Under the vehicle's white shell lies the battery, and it has to come out through the roof. We need a removable panel over that opening.

The opening is 694 x 136 mm with 10 mm corners, in 1.9 mm aluminium sheet. The flat round it is 179 mm wide; beyond that the shell slopes away. Behind the opening, 34 mm from its rear edge and toward the right, there is a cable grommet 37 mm across. The payload deck stands about 80 mm above, and is off whenever this panel is opened. The beam that carries the deck's rear end stays on: it crosses 73 mm above the shell, from 17 mm ahead of the opening's rear edge rearward. The hull below is sealed by itself, so the panel only has to keep off spray and dirt, and must not rattle. Nobody stands on it. It should open with a hex key. One per vehicle, thirty a year.

With no load and no seal to press, this is a flat laser-cut plate in the shell's own material and thickness, 1.9 mm 5052, powder coated.

It is 740 x 172 mm. That laps the opening by 23 mm at the ends and 18 along the sides, which is room for a row of screws. At 172 wide it stays on the 179 mm flat, so it lies down without a bend. Its rear edge ends 11 mm short of the grommet.

M4 screws go into nuts pressed into the shell from below, so no loose nut can drop beside the battery. There are three along each side, 360 mm apart. A gasket would need them much closer, but here they only stop rattling. A seventh screw sits in the middle of the front edge. The holes are 4.5 mm and the corners are rounded to 6. The two rear screws lie under the deck's beam, with 69 mm above their heads, which is enough for an L-shaped hex key. Once loose, the panel slides 40 mm forward from under the beam and lifts out.

The part in FreeCAD (millimetres):

```python
"""Hatch. The front is at -x and the underside at z = 0; x = 0 is the vehicle's middle, 25 mm behind the panel's own."""

import FreeCAD as App
import Part
from FreeCAD import Vector

SHELL_T = 1.9
HATCH_X0 = -395
HATCH_X1 = 345
HATCH_Y = 86
HATCH_SCREWS = [(HATCH_X0 + 10, 0), *[(x, y) for x in (HATCH_X0 + 10, (HATCH_X0 + HATCH_X1) / 2, HATCH_X1 - 10) for y in (-78, 78)]]
CLEAR = {3: 3.4, 4: 4.5, 5: 5.5, 6: 6.6, 8: 9}

hatch = Part.makeBox(HATCH_X1 - HATCH_X0, 2 * HATCH_Y, SHELL_T, Vector(HATCH_X0, -HATCH_Y, 0))
corners = [e for e in hatch.Edges if abs(e.CenterOfMass.z - SHELL_T / 2) < 1e-6]
hatch = hatch.makeFillet(6, corners)
hatch = hatch.cut([Part.makeCylinder(CLEAR[4] / 2, SHELL_T, Vector(x, y, 0)) for x, y in HATCH_SCREWS])

result = hatch
Part.show(result)
```
